Wanted: a crank that turns a lever's swing into a sliding movement inside the table's feed box. Each machine has four, so 800 a year.

It sits on an 8 mm shaft, on a seat 10 mm long against a shoulder. The shaft has a 3 mm cross hole 5 mm from that shoulder, square to the crank's arm. A hardened 6 mm pin, parallel to the shaft, is fixed in the crank and does the pushing.

On three of them a swing of 60 degrees, even about the middle, must move gears by 18 mm. There the pin stands out 25 mm and is loaded with up to 145 N, 23 mm from the crank. On the fourth the pin stands out 7 mm, and the lever can put 8.4 N m into the crank. All work in splashed oil and move only by hand.

An 18 mm stroke from 60 degrees needs a radius of 18 / (2 × sin 30) = 18 mm, so the pin's hole lies 18 mm from the shaft's. One crank then serves all four places. It is milled from C45 bar in two holdings and blackened.

The plate is 10 mm thick, the full length of the shaft's seat. The long pin needs that depth, as it tries to lever itself out of its hole: 145 × (4 × 10 + 6 × 23) / (6 × 10²) = 43 MPa at the hole's edge. The hole is reamed 0.02 mm under the pin, which is pressed in.

Round the shaft the arm is 16 mm wide, which leaves 4 mm on each side of the 8 mm bore. It narrows to about 13 mm at the pin. The weakest section is at the bore, where a 3 mm cross hole for the shaft's pin also passes: 8,400 / 261 = 32 MPa.

The part in OpenSCAD (millimetres):

```openscad
// Selector crank.

$fn = 96;

PIN_GRIP = 0.02;
FEED_SHIFT = 18;
CRANK_T = 10;
SELECTOR_SHAFT = [10, 44, 9, 3];
eps = 0.01;

// An outline with its corners rounded, extruded along z.
module prism(points, length, r) {
    linear_extrude(length)
        offset(r) offset(delta = -r)
            polygon(points);
}

module through_hole(d, length) {
    translate([0, 0, -eps])
        cylinder(d = d, h = length + 2 * eps);
}

module cross_hole(d, z, across, turn = 0) {
    translate([0, 0, z])
        rotate([0, 90, turn])
            cylinder(d = d, h = across, center = true);
}

module shift_crank(sizes, reach, pin) {
    d = sizes[0];
    hub = 0.8 * d;
    side = [[-hub, hub], [d / 2, hub], [reach + pin, pin]];

    difference() {
        prism([
            for (p = side) [p[0], -p[1]],
            for (i = [len(side) - 1 : -1 : 0]) side[i]
        ], CRANK_T, 5);
        through_hole(d - 2, CRANK_T);
        translate([reach, 0, 0])
            through_hole(pin - PIN_GRIP, CRANK_T);
        cross_hole(sizes[3], CRANK_T / 2, 2 * d, 90);
    }
}

shift_crank(SELECTOR_SHAFT, FEED_SHIFT, 6);
```
